- Takes the hand crank's torque into the tilt gearing of a rotary table.
- Station 0 is the face of the inner bearing plate; count outwards.
- Inner bush: 15 mm bore, -15 to 0. Outer bush: 20 mm bore, 43 to 63.
- It drives a spur wheel of 55 straight teeth, module 1.5, 20°, at 14 to 34, with axes 57.75 mm apart. The ratio must be 2.5.
- The case wall comes within 19.7 mm of the pinion's axis.
- Crank: 15 mm bore, 88 to 108, driven by a 5 x 5 x 16 mm key and clamped by a washer on the shaft's end.
- Worst load: a 200 N pull on the grip, 110 mm off axis at station 174, with the table against a stop.
- Grease inside; coolant and chips reach the crank's end.
- We build 30 tables a year, with one each.

A ratio of 2.5 against 55 teeth asks for 22. Their root circle is 29.25 mm. A loose pinion on a 20 mm shaft would have only 14.6 - 10 - 2.8 = 1.8 mm left over its keyway, so I cut teeth and shaft from one piece.

It is turned from 42CrMo4, then hobbed. The shaft beside the teeth is 24 mm, below the root circle, so the hob runs out without touching it. The teeth are 22 mm wide, 1 mm more than the wheel at each side, which covers the 0.3 mm of end play at each bush.

The crank's seat is the weak place, with about 12 mm left under the key. A 200 N pull bends it with 200 × 0.084 = 17 N m, about 100 MPa, and twists it with 22 N m, about 65 MPa. That suits this steel. The seat ends 0.5 mm inside the crank, so the washer clamps the crank; an M6 thread takes its screw.

The part in CadQuery (millimetres):

```python
"""Pinion. Z runs outwards along its axis; the brief's station 0 is at Z = 142."""

from math import acos, cos, dist, pi, radians, sin, tan
import cadquery as cq

SLIP = 0.03
PITCH = {6: 1}
KEYS = {15: (5, 5, 16, 3, 2.3)}
THRUSTS = {20: (35, 10, 21, 0.3, 5.556, 13)}
BACKLASH = 0.12
TILT_SHAFT_D = 20
TILT_BUSH_L = 20
CAP_OUT = 132
MODULE = 1.5
PINION_TEETH = 22
SPUR_Y = 156
SPUR_W = 20
CASE_END = 205
TIP_D = 15
TIP_BUSH_L = 15
CRANK_Y = CASE_END + 25
CRANK_T = 20
CRANK_BORE = 15
TAP, TAP_DEPTH = 6, 14

CAP_BACK, CASE_ROOF = CAP_OUT + THRUSTS[TILT_SHAFT_D][1], CASE_END - TILT_BUSH_L
KEY_AT = {CRANK_BORE: CRANK_Y + CRANK_T / 2}
PILOT_D = TILT_SHAFT_D - SLIP
PINION_TEETH_Y = SPUR_Y - 1, SPUR_Y + SPUR_W + 1
PINION = [(0, CAP_BACK - TIP_BUSH_L), (TIP_D - SLIP, CAP_BACK - TIP_BUSH_L, 1), (TIP_D - SLIP, CAP_BACK + 0.3), (24, CAP_BACK + 0.3, 0.5), (24, CASE_ROOF - 0.3, 0.3),
          (PILOT_D, CASE_ROOF - 0.3), (PILOT_D, CRANK_Y, 0.5), (CRANK_BORE - SLIP, CRANK_Y), (CRANK_BORE - SLIP, CRANK_Y + CRANK_T - 0.5, 0.5),
          (0, CRANK_Y + CRANK_T - 0.5)]


def corners(outline):
    """A half section as (radius, station) points, with its chamfers."""
    plain, points = [(p[0] / 2, p[1]) for p in outline], []
    for k, (p, (_, _, *size)) in enumerate(zip(plain, outline)):
        sides = plain[k - 1], plain[(k + 1) % len(plain)]
        points += [tuple(a + (b - a) * size[0] / dist(p, q) for a, b in zip(p, q)) for q in sides] if size else [p]
    return points


def key_seat(shaft):
    width, height, length, depth = KEYS[shaft][:4]
    place = cq.Plane(origin=(shaft / 2 - depth, 0, KEY_AT[shaft]), xDir=(0, 0, -1), normal=(1, 0, 0))
    return cq.Workplane(place).slot2D(length, width).extrude(height)


def spur_gear(teeth, start, end, phase=0):
    """Involute teeth, 20 degrees."""
    pressure, radius = radians(20), MODULE * teeth / 2

    def flank(r, k, side):
        angle = acos(min(radius * cos(pressure) / r, 1))
        turn = 2 * pi * (k + phase) / teeth + side * ((pi * MODULE / 2 - BACKLASH) / 2 / radius + tan(pressure) - pressure - tan(angle) + angle)
        return r * cos(turn), r * sin(turn)

    radii = [radius + MODULE * height for height in (-1.25, -0.6, 0, 0.5, 1)]
    gear = cq.Workplane("XY", origin=(0, 0, start)).moveTo(*flank(radii[0], 0, -1))
    for k in range(teeth):
        if k:
            gear = gear.lineTo(*flank(radii[0], k, -1))
        gear = (
            gear.spline([flank(r, k, -1) for r in radii[1:]], includeCurrent=True)
            .lineTo(*flank(radii[-1], k, 1))
            .spline([flank(r, k, 1) for r in radii[-2::-1]], includeCurrent=True)
        )
    return gear.close().extrude(end - start)


result = (
    cq.Workplane("XZ")
    .polyline(corners(PINION))
    .close()
    .revolve(360, (0, 0, 0), (0, 1, 0))
    .union(spur_gear(PINION_TEETH, *PINION_TEETH_Y, phase=0.5))
    .cut(key_seat(CRANK_BORE))
    .faces(">Z")
    .workplane(origin=(0, 0, 0))
    .hole(TAP - PITCH[TAP], TAP_DEPTH + 3 * PITCH[TAP])
    .faces(">Z")
    .workplane(origin=(0, 0, 0))
    .hole(TAP, TAP_DEPTH)
)
```
